Each robot arm must show its type, serial number, mass, payload and supply where a fitter can read them. The text is eight lines at 5 mm pitch, with up to 30 characters a line, each about 2.2 mm wide. It goes on a flat, painted face of the cast-iron turret, in a free field 105 mm wide and 90 mm high between a service lid, a threaded hole and a round motor cap. The wall behind closes a wiring space and must not be pierced. Cleanroom staff wipe the face often, nothing else loads it, and 150 are needed a year.

The text sets the size. Eight lines at 5 mm take 40 mm and thirty characters take 66 mm. With an 8 mm margin all round, that makes a plate of 82 × 56 mm, which fits the free field with room to place it.

It is cut by laser from 1 mm aluminium 5052-H32. The sheet doesn't rust when wiped, and stays flat at this size without a rim or a bend. Being only 1 mm thick, it leaves a low edge on the turret.

The plate has no holes: it is glued over its whole back, so the wall of the wiring space stays whole and there are no screw heads to clean round. The corners have a 3 mm radius, so that a cloth doesn't catch on them.

The part in CadQuery (millimetres):

```python
"""Rating plate."""

import cadquery as cq

RATING_SIZE = (82, 56)
RATING_T = 1

result = (
    cq.Workplane("XY")
    .rect(*RATING_SIZE)
    .extrude(RATING_T)
    .edges("|Z")
    .fillet(3)
)
```
